Two of a racing quadcopter's four rotors turn clockwise, seen from above. Design their propeller.

- Lift 10 N at 27,000 rpm from 0.125 N m.
- Diameter at most 130 mm by the class rules. The next rotor's axis is 135 mm away, and a fixed post stands 67.9 mm from this one.
- It sits on a flat seat 11 mm across, on an M5 shaft that rises 15.5 mm above the seat. A lock nut 6 mm high with a 10.5 mm flange clamps it and must have full thread through it.
- Beginners fly it into gates and ground, with people nearby. It should bend before it shatters and be cheap to replace.
- 4,000 a year for new craft, and many more as spares.

Diameter is capped, so blade area has to come from number and width: three blades, 129 mm across. Polycarbonate bends a long way before it breaks, and moulding makes each spare cheap.

The blades are cambered aerofoils with about 3 inches of pitch. Measured along the shaft, they thin from 2.4 mm near the hub to 1 mm at the tip. Trailing edges stay at 0.8 mm or more that way, about 0.75 square to the blade, so that the mould fills, at some cost in drag. A 0.8 mm blend eases each root, where stress is estimated at 40 MPa against 62 at yield, to be tested.

The hub is 13 mm across and 8 mm high, which leaves 1.5 mm of shaft above the nut. The bore is 5.05 mm at the top and opens slightly downward for draft. Three pockets from below, between the blades, thin the hub's thick plastic.

The gate lies in one of three small wells under the nut's flange, so its stub can't tilt the nut. Having three keeps the balance.

The part in build123d (millimetres):

```python
"""Propeller CW. z = 0 is the middle of the hub, 4 mm above the seat."""

import math
from build123d import *

DRAFT = 1
HUB_D, HUB_H, HUB_BORE, ROOT_BLEND = 13, 8, 5.05, 0.8
HUB_POCKET_AT, HUB_POCKET_W, HUB_POCKET_ARC, HUB_POCKET_L = 4.4, 1.3, 24, 5.5  # between the blades
GATE_AT, GATE_WELL_D, GATE_WELL_H, GATE_WELL_POINT = 4.1, 2, 0.5, 0.6  # the gate lies sunk under the nut; a well at each blade keeps the balance
BLADES, PROP_R, CAMBER = 3, 64.5, 0.045
BLADE = [  # radius; y and z of the leading edge; y and z of the trailing edge; thickness; thickness of the trailing edge. y counts forward as the blade turns, thickness along z
    (4, 3.2, 1.2, -2.8, -1.7, 3.4, 1.6),
    (11, 5.2, 2.0, -4.6, -2.8, 2.4, 1.1),
    (18, 6.4, 2.2, -6.5, -3.4, 1.8, 0.9),
    (26, 7.1, 1.8, -7.2, -3.7, 1.5, 0.9),
    (34, 7.2, 1.2, -7.0, -3.6, 1.35, 0.9),
    (42, 6.9, 0.4, -6.2, -3.3, 1.25, 0.85),
    (50, 6.2, -0.3, -4.9, -2.9, 1.15, 0.8),
    (58, 5.0, -0.9, -3.4, -2.6, 1.1, 0.8),
    (65, 3.6, -1.3, -2.4, -2.4, 1, 0.8),
]
UP, DOWN = (Align.CENTER, Align.CENTER, Align.MIN), (Align.CENTER, Align.CENTER, Align.MAX)


def polar(radius, angle):
    return radius * math.cos(math.radians(angle)), radius * math.sin(math.radians(angle))


def outline(corners, grow=0):
    """The face inside anticlockwise corners (x, y, radius), set out by grow."""
    spots, ends = [Vector(x, y) for x, y, _ in corners], []
    for i, (spot, (_, _, radius)) in enumerate(zip(spots, corners)):
        come, go = (spot - spots[i - 1]).normalized(), (spots[(i + 1) % len(spots)] - spot).normalized()
        turn = math.atan2(come.cross(go).Z, come.dot(go))
        if abs(turn) < 1e-6:
            continue
        out = Vector(come.Y + go.Y, -come.X - go.X).normalized()
        spot, radius = spot + out * grow / math.cos(turn / 2), radius and radius + grow * math.copysign(1, turn)
        reach = radius * abs(math.tan(turn / 2))
        ends.append((spot - come * reach, spot - out * math.copysign(radius, turn) * (1 / math.cos(turn / 2) - 1), spot + go * reach))
    edges = []
    for (_, _, last), (start, middle, end) in zip(ends[-1:] + ends, ends):
        edges.append(Edge.make_line(last, start))
        if start != end:
            edges.append(Edge.make_three_point_arc(start, middle, end))
    return Face(Wire(edges))


def mean_line(row, share):
    """(y, z) on a blade section's cambered middle line, from the leading (0) to the trailing edge (1)."""
    y0, z0, y1, z1 = row[1:5]
    return y0 + (y1 - y0) * share, z0 + (z1 - z0) * share + 4 * CAMBER * math.dist((y0, z0), (y1, z1)) * share * (1 - share)


def blade_section(row, spin):
    """A cambered aerofoil, thickest a third of the way back, with a round nose and a tail that rounds off over its last millimetre."""
    thickest, edge = row[5:]
    spots = []
    for angle in range(-90, 270, 10):
        along, across = polar(1, angle)
        y, z = mean_line(row, (1 - along) / 2)
        spots.append(Vector(row[0], spin * y, z + (thickest - edge) * across * (1 + along) / 2.6 + edge * math.tanh((2.5 - 1.5 * along) * across) / 2))
    return Face(Wire([Edge.make_spline(spots, periodic=True, parameters=list(range(len(spots) + 1)))]))


spin = -1

lean = HUB_H / 2 * math.tan(math.radians(DRAFT))
with BuildPart() as blade:
    loft([blade_section(row, spin) for row in BLADE])
    tip = [(0, -9, 0), (PROP_R + 1.3, -9, 0), (PROP_R - 0.9, 2.5, 4), (PROP_R - 6.5, 7, 0), (PROP_R - 8, 9, 0), (0, 9, 0)]
    extrude(outline([(x, spin * y, r) for x, y, r in tip][::spin]), HUB_H, both=True, mode=Mode.INTERSECT)
with BuildPart() as propeller:
    hub, top = HUB_D / 2, HUB_H / 2
    with BuildSketch(Plane.XZ.rotated((0, 0, 180 / BLADES))):
        with BuildLine():
            Polyline((hub - lean, top), (0, top), (0, -top), (hub - lean, -top))
            ThreePointArc((hub - lean, -top), (hub, 0), (hub - lean, top))  # drafted both ways
        make_face()
    revolve(axis=Axis.Z)
    with PolarLocations(0, BLADES):
        add(blade.part)
    fillet(propeller.edges().filter_by(lambda edge: edge.geom_type == GeomType.BSPLINE and edge.center().length < HUB_D), ROOT_BLEND)
    chamfer(propeller.edges().group_by(Axis.Z)[-1], 0.5)
    Cone(HUB_BORE / 2 + 1.2 * lean, HUB_BORE / 2, HUB_H, mode=Mode.SUBTRACT)
    with BuildSketch(Plane.XY.offset(-HUB_H / 2)):
        with PolarLocations(0, BLADES, 180 / BLADES):
            SlotArc(Edge.make_circle(HUB_POCKET_AT, start_angle=-HUB_POCKET_ARC / 2, end_angle=HUB_POCKET_ARC / 2), HUB_POCKET_W)
    extrude(amount=HUB_POCKET_L, taper=DRAFT, mode=Mode.SUBTRACT)
    with Locations((0, 0, top - GATE_WELL_H)), PolarLocations(GATE_AT, BLADES):
        Cylinder(GATE_WELL_D / 2, GATE_WELL_H, align=UP, mode=Mode.SUBTRACT)
        Cone(0, GATE_WELL_D / 2, GATE_WELL_POINT, align=DOWN, mode=Mode.SUBTRACT)

result = propeller.part
```
